This is the upright of a small robot arm above a food counter; x runs forward from its vertical turning axis, and heights count from the counter. It stands between end plates at 65 and 429 mm, each held by M4 screws at x −34 and 54, y ±42, and carries on its front side a 360 mm rail (seat x 16, centreline y 14, M3 screws every 40 mm), a ball nut reaching y −43 and a carriage whose ears, 62 mm across, pass out forwards. Behind are a 40 mm servo reaching x 8, a 56 mm wide board on a seat at x 10 (height 200, M3 holes ±51 up and ±24 across), a cover with M3 screws at y ±32.5, heights 95 and 417, and a cable that crosses forward at height 265; the arm tilts the column with 12 N m and twists it with 3 N m, and 100 a year are needed.

Everything here runs straight up, so one extruded 6063-T6 section provides two chambers, the web between them and four screw ports. A year's need is about 36 m of profile, and the alternative is to mill long, deep pockets.

- The web is 6 mm thick. It has room for two diameters of thread for the rail's M3 screws. Both chambers are slotted, and an open section gets its twist stiffness from wall thickness cubed, so the web does most of that work.
- The inside is 90 mm wide, which leaves 2 mm beside the ball nut. With 3 mm walls the outside is 96 mm.
- The front slot of 64 mm clears the ears by 1 mm a side. The rear slot of 58 mm lets the board in with the same play.
- The 9 mm ports are tapped M4, 12 mm deep, at both ends.
- The 10 mm cable hole is slanted by 15°, so that the drill can enter through the front slot.

The part in CadQuery (millimetres):

```python
"""Column."""

import math
import cadquery as cq

PITCH, CORE = 0.7, 3.3  # M4

BOARD_INSET = 4
JOINT_BOARD = (110, 56)
SLEEVE_HOLE = 10
COLUMN_X, COLUMN_Y, COLUMN_R, COLUMN_WALL = (-40, 60), 48, 8, 3
COLUMN_Z = (65, 429)
WEB_X, FRONT_SLOT, REAR_SLOT = (10, 16), 32, 29
PORT_XS, PORT_Y, PORT_D = (-34, 54), 42, 9
RAIL_Y = 14
RAIL_PITCH = 40
COVER_FOOT = 83
LOOP_Y = 38.5
A2_BOARD_Z = 200

HEIGHT = COLUMN_Z[1] - COLUMN_Z[0]
WEB_T = WEB_X[1] - WEB_X[0]
PORTS = [(x, y) for x in PORT_XS for y in (-PORT_Y, PORT_Y)]
RAIL_SCREWS = [(RAIL_Y, sum(COLUMN_Z) / 2 + RAIL_PITCH * k) for k in range(-4, 5)]
BOARD_SCREWS = [
    (y, A2_BOARD_Z + z)
    for y in (BOARD_INSET - JOINT_BOARD[1] / 2, JOINT_BOARD[1] / 2 - BOARD_INSET)
    for z in (BOARD_INSET - JOINT_BOARD[0] / 2, JOINT_BOARD[0] / 2 - BOARD_INSET)
]
COVER_SCREWS = [(y, z) for y in (-32.5, 32.5) for z in (COVER_FOOT + 12, COLUMN_Z[1] - 12)]


def block(xs, y, r=0):
    """A box between two x and -y to y, as tall as the column, with its upright edges rounded."""
    box = cq.Workplane("XY", origin=(sum(xs) / 2, 0, COLUMN_Z[0])).box(
        xs[1] - xs[0], 2 * y, HEIGHT, centered=(True, True, False)
    )
    return box.edges("|Z").fillet(r) if r else box


def pins(plane, origin, points, d, depth):
    """Cylinders that run from the points along the plane's normal."""
    return cq.Workplane(plane, origin=origin).pushPoints(points).circle(d / 2).extrude(depth)


def make_column_profile():
    return (
        block(COLUMN_X, COLUMN_Y, COLUMN_R)
        .cut(block((COLUMN_X[0] + COLUMN_WALL, WEB_X[0]), COLUMN_Y - COLUMN_WALL, 1.5))
        .cut(block((WEB_X[1], COLUMN_X[1] - COLUMN_WALL), COLUMN_Y - COLUMN_WALL, 1.5))
        .union(pins("XY", (0, 0, COLUMN_Z[0]), PORTS, PORT_D, HEIGHT))
        .cut(block((COLUMN_X[0], 0), REAR_SLOT))
        .cut(block((WEB_X[1] + 5, COLUMN_X[1]), FRONT_SLOT))
    )


def make_column():
    column = make_column_profile()

    # Blind threads, drilled three pitches deeper.
    for z, way in zip(COLUMN_Z, (1, -1)):
        column = column.cut(pins("XY", (0, 0, z), PORTS, 4, way * 12))
        column = column.cut(pins("XY", (0, 0, z), PORTS, CORE, way * (12 + 3 * PITCH)))

    column = column.cut(pins("YZ", (WEB_X[0], 0, 0), RAIL_SCREWS + BOARD_SCREWS, 3, WEB_T))
    column = column.cut(pins("YZ", (COLUMN_X[0], 0, 0), COVER_SCREWS, 3, COLUMN_WALL))

    # drilled through the front slot
    angle = math.radians(-15)
    web_hole = cq.Plane(
        origin=(sum(WEB_X) / 2, LOOP_Y - 1.5, 265),
        xDir=(0, 0, 1),
        normal=(math.cos(angle), math.sin(angle), 0),
    )
    return column.cut(cq.Workplane(web_hole).circle(SLEEVE_HOLE / 2).extrude(6, both=True))


result = make_column()
```
